The left ear of a toy kitten glows from a lamp in its root, and children will lift the toy by it.

Datum: middle of the ear's root; x outward along the root, y to the ear's back, z to its tip.
- Visible ear: about 32 mm along the root and 20 mm high, with a three-sided hollow in front. It glows pink.
- Lamp: 3 mm LED, pushed in from below along z at x = 0, y = 2.3 mm, with its base at z = −5 mm.
- The head closes from front and back. A 2.3 mm screw that joins the halves passes through (−7, −1.1, −9.2), tilted 20° from y: toward the back it rises to the ear's tip. Bosses of both halves meet there.
- The rear half slides on along the screw's direction and must pass under the ear's foot.
- The head's opening fits round the ear with 0.12 to 0.22 mm of play.
- Pull: 90 N along z.
- 100,000 a year.

To glow, the ear has to pass light, so it is moulded in translucent pink ABS and hollow behind its front. The outer wall is 1.5 mm. Between the front hollow and the room behind it the wall is just over 1 mm. The lamp sits in a 3.12 mm bore, which narrows above it toward the tip.

The head's own screw holds the ear. A tab 8 mm wide and 2.2 mm thick reaches down to it. The screw crosses at 20°, so it needs 2.3/cos 20° + 2.2 × tan 20° = 3.25 mm; the hole is 3.7 mm. Beside the hole 4.3 × 2.2 mm remains, 9.5 MPa at 90 N. But the pull runs 7 mm beside the screw, so the ear turns on it until its inner end bears on the edge of the head's opening, about 9 mm higher, with 90 × 7/9 = 70 N. That bends the tab most at the foot, 5.2 mm above the screw: 70 × 5.2/(2.2 × 8²/6) = 15.5 MPa. With 90/(8 × 2.2) = 5.1 MPa of tension it comes to about 21 MPa. ABS yields at about 40 MPa, so the tab holds.

Behind the middle, the foot is cut 21° to the root, within 1° of the rear half's direction of travel, so that half slides under it without catching.

The model, in FreeCAD:

```python
"""Left ear."""

import math
import FreeCAD as App
import Part
from FreeCAD import Vector

DRAFT = 0.6
SKIN_DRAFT = 1.5  # sculpted faces, at the seam
PLAY = 0.12  # between moulded pieces that slip or turn in each other
EAR = dict(poles=(-22, 20.5), full=(3.0, 2.1), rows=((-3, 0, 16, 3.6, 8.5), (7, -0.2, 12.6, 3.2, 6.5), (16, 0.4, 7.3, 2.2, 3.4)))
EAR_LEAN = 20
EAR_FOOT = -4
EAR_WALL = 1.5
EAR_HOLLOW, EAR_HOLLOW_FLOOR = ((-10.5, -1.6), (8.3, -1.6), (-0.3, 14)), -1.0
EAR_TAB_AT, EAR_TAB_WIDE, EAR_TAB_THICK = (-7, -9.2), 8, 2.2
LAMP_Y, LAMP_D = 2.3, 3
BIG = 60  # reaches past the whole ear

X = Vector(1, 0, 0)
Y = Vector(0, 1, 0)
Z = Vector(0, 0, 1)


def station(form, t, inset=0.0):
    """Place, centre, half width and both depths at t (-1 to 1 between the poles), inset below the skin."""
    a, b = form["poles"]
    knots = [(2 * row[0] - a - b) / (b - a) for row in form["rows"]]
    weights = [math.prod((t - j) / (k - j) for j in knots if j != k) for k in knots]
    dome = math.sqrt(1 - t * t)
    sizes = [dome * (sum(w * row[i] / math.sqrt(1 - k * k) for w, row, k in zip(weights, form["rows"], knots)) - inset) for i in (2, 3, 4)]
    return ((a + b) / 2 + t * ((b - a) / 2 - inset), sum(w * row[1] for w, row in zip(weights, form["rows"])), *sizes)


def stations(form, inset, count=25):
    return [station(form, -math.cos(0.03 + (math.pi - 0.06) * k / (count - 1)), inset) for k in range(count)]


def spline(points, start, end):
    """The cubic spline through points at parameters 0, 1, 2 and so on, with the derivatives start and end at its ends."""
    last = len(points) - 1
    poles = [points[0], points[0] + start * (1 / 3), *points[1:-1], points[-1] - end * (1 / 3), points[-1]]
    # each inner point is a weighted mean of three poles; the sweeps converge quickly
    for sweep in range(40):
        for i in range(1, last):
            before = 1 / 4 if i == 1 else 1 / 6
            after = 1 / 4 if i == last - 1 else 1 / 6
            poles[i + 1] = (points[i] - poles[i] * before - poles[i + 2] * after) * (1 / (1 - before - after))
    curve = Part.BSplineCurve()
    curve.buildFromPolesMultsKnots(poles, [4] + [1] * (last - 1) + [4], [float(i) for i in range(last + 1)], False, 3)
    return curve.toShape()


def arch(form, row, side, steep):
    """Half a section, from seam to seam; it leans in from the seam by the draft."""
    place, centre, half, *depths = row
    n, high = form["full"][side > 0], depths[side > 0]
    lean, steps, points = min(math.tan(math.radians(SKIN_DRAFT)) * steep * high, 0.3 * half), 14, []
    for turn in (math.pi * i / steps for i in range(steps + 1)):
        r = (abs(math.cos(turn)) ** n + abs(math.sin(turn)) ** n) ** (-1 / n)
        u, v = r * math.cos(turn), r * math.sin(turn)
        points.append(Vector(centre + (half - lean * v) * u, side * high * v, place))
    ways = [Vector(-lean, way * side * high, 0) * (math.pi / steps) for way in (1, -1)]
    return spline(points, *ways)


def sculpt(form, side, inset=0.0):
    """The lofted solid on one side of the seam, or on both (side 0)."""
    rows, sections = stations(form, inset), []
    for k, row in enumerate(rows):
        before, after = rows[max(k - 1, 0)], rows[min(k + 1, len(rows) - 1)]
        steep = min(math.hypot(1, (abs(after[2] - before[2]) + abs(after[1] - before[1])) / (after[0] - before[0])), 5)
        first = arch(form, row, side or 1, steep)
        if side:
            second = Part.makeLine(first.valueAt(first.LastParameter), first.valueAt(first.FirstParameter))
        else:
            second = arch(form, row, -1, steep)
        sections.append(Part.Wire([first, second]))
    return Part.makeLoft(sections, True, False, False, 8)


def cone(start, way, d, long, draft=0.0):
    """A round boss or hole from start along way; it widens by draft."""
    if draft:
        return Part.makeCone(d / 2, d / 2 + long * math.tan(math.radians(draft)), long, start, way)
    return Part.makeCylinder(d / 2, long, start, way)


def ear_heel(foot=EAR_FOOT):
    """Behind its edge the ear's foot runs level in the head, so that the rear shell slides under it."""
    way = App.Rotation(X, EAR_LEAN + 1).multVec(Z)
    return Part.makeCylinder(BIG, BIG, Vector(0, 0, foot), way * -1)


def ear_body(inset=0.0, foot=EAR_FOOT):
    return sculpt(EAR, 0, inset).common(Part.makeCylinder(BIG, BIG, Vector(0, 0, foot), Z))


def ear_room():
    """The ear is hollow behind its front wall, with a socket for its lamp"""
    way = App.Rotation(X, -1).multVec(Y)
    behind = Part.makeCylinder(BIG, BIG, Vector(0, 0, EAR_FOOT) + way * 0.05, way)
    room = sculpt(EAR, 1, EAR_WALL).common(behind)
    # the lamp's post stands in the room and runs on below the heel
    room = room.fuse(ear_heel())
    room = room.cut(cone(Vector(0, LAMP_Y, EAR_FOOT), Z, LAMP_D + 2, 25, DRAFT))
    socket = cone(Vector(0, LAMP_Y, EAR_FOOT - 0.5), Z, LAMP_D + PLAY, 5.5)
    socket = socket.fuse(cone(Vector(0, LAMP_Y, EAR_FOOT + 5), Z, LAMP_D + PLAY, 11, -4))
    return room.fuse(socket)


def ear_hollow():
    """The three-sided hollow in the ear's front."""
    outlines = []
    for y, shrink in ((EAR_HOLLOW_FLOOR, 1.7), (-4.5, 0.01)):
        radius = 2.4 - shrink * 0.8
        corners = [Vector(x, y, z) for x, z in EAR_HOLLOW]
        normals = []  # outward, of the side that leaves each corner
        for i in range(3):
            along = corners[(i + 1) % 3] - corners[i]
            normals.append(Vector(along.z, 0, -along.x).normalize())
        arcs = []
        for i in range(3):
            n1, n2 = normals[i - 1], normals[i]
            centre = corners[i] - (n1 + n2) * ((shrink + radius) / (1 + n1.dot(n2)))
            middle = (n1 + n2).normalize()
            arcs.append((centre + n1 * radius, centre + middle * radius, centre + n2 * radius))
        edges = []
        for i in range(3):
            edges.append(Part.Arc(*arcs[i]).toShape())
            edges.append(Part.makeLine(arcs[i][2], arcs[(i + 1) % 3][0]))
        outlines.append(Part.Wire(edges))
    return Part.makeLoft(outlines, True)


def ear_tab():
    """One of the head's screws passes through this tab"""
    x, z = EAR_TAB_AT
    r, top = EAR_TAB_WIDE / 2, EAR_FOOT + 0.5
    left, right = Vector(x - r, 0, z), Vector(x + r, 0, z)
    top_left, top_right = Vector(x - r, 0, top), Vector(x + r, 0, top)
    outline = Part.Wire([
        Part.Arc(left, Vector(x, 0, z - r), right).toShape(),
        Part.makeLine(right, top_right),
        Part.makeLine(top_right, top_left),
        Part.makeLine(top_left, left),
    ])
    tab = Part.Face(outline).extrude(Vector(0, -EAR_TAB_THICK, 0))
    return tab.cut(Part.makeCylinder(1.85, EAR_TAB_THICK + 2, Vector(x, 1, z), Vector(0, -1, 0)))


def make_left_ear():
    ear = ear_body().cut(ear_room()).cut(ear_hollow())
    return ear.fuse(ear_tab()).removeSplitter()


result = make_left_ear()
Part.show(result)
```
